Needed: 800 a year of the support that holds a plastic cover above a rover's cutter motors.

- Each stands between a flat metal plate, 4 mm thick, and the underside of the cover's roof, which is ASA, 2.5 mm thick. The faces are 84.5 mm apart.
- M5 x 12 screws come through 5.5 mm holes, from below through the plate and from above through the roof.
- Four of them share the load: the cover's weight, and a hand or a branch that leans on it.
- The cover comes off for service, so the upper screw is undone many times.
- Motor leads hang nearby and may rub against it.
- Damp, clippings and vibration.

The distance between the faces gives the length, 84.5 mm. What remains to choose is the section and how the screws hold.

Round aluminium bar of 10 mm leaves 2.5 mm of metal round an M5 thread, and a face that bears on the plastic with 40 mm² round its 5.5 mm hole. At 1 N m the upper screw pulls with about 1000 N, which is 25 MPa, and the face doesn't sink in. At 3 N m it would be 75 MPa, and ASA yields at about 45, so the upper screw gets 1 N m and no more. The lower one, on metal, gets 3 N m, which also keeps the post from turning when the upper one is undone. The upper screw's light pull fades as the ASA creeps, and vibration could then turn it out, so both screws are held by low-strength thread locker. A drop goes into the post's thread, not onto the roof, as it can crack ASA, and a fresh one each time the cover has been off. A round post has no edges for the leads to rub on, and needs no particular turn when it is fitted.

Both ends are tapped 11.5 mm deep. The screw takes 8 mm of that through the plate and 9.5 mm through the roof, so neither touches bottom. Threads in metal bear repeated opening, which threads in the cover wouldn't.

Bright bar is faced, chamfered by half a millimetre and tapped on a lathe. The two ends are alike, so it can't be fitted upside down.

The model, in CadQuery:

```python
"""Cowl post."""

import cadquery as cq

COWL_WALL = 2.5
COWL_Z = 108
COWL_LAND = 210
PLATE_T = 4
SHIELD_SKIN = 3
SHIELD_POST = 14
MOTOR_PLATE_Z = COWL_Z - SHIELD_SKIN + SHIELD_POST
MOTOR_PLATE_TOP = MOTOR_PLATE_Z + PLATE_T
POST_D, POST_L = 10, COWL_LAND - COWL_WALL - MOTOR_PLATE_TOP

PITCH = {5: 0.8}  # ISO metric coarse


def tapped(body, face, d, depth):
    """A blind tapped hole, drilled three pitches deeper than its thread."""
    return body.faces(face).workplane().cboreHole(d - PITCH[d], d, depth, depth + 3 * PITCH[d])


post = cq.Workplane("XY").circle(POST_D / 2).extrude(POST_L).faces("<Z or >Z").edges().chamfer(0.5)
post = tapped(post, "<Z", 5, 11.5)
post = tapped(post, ">Z", 5, 11.5)

result = post
```
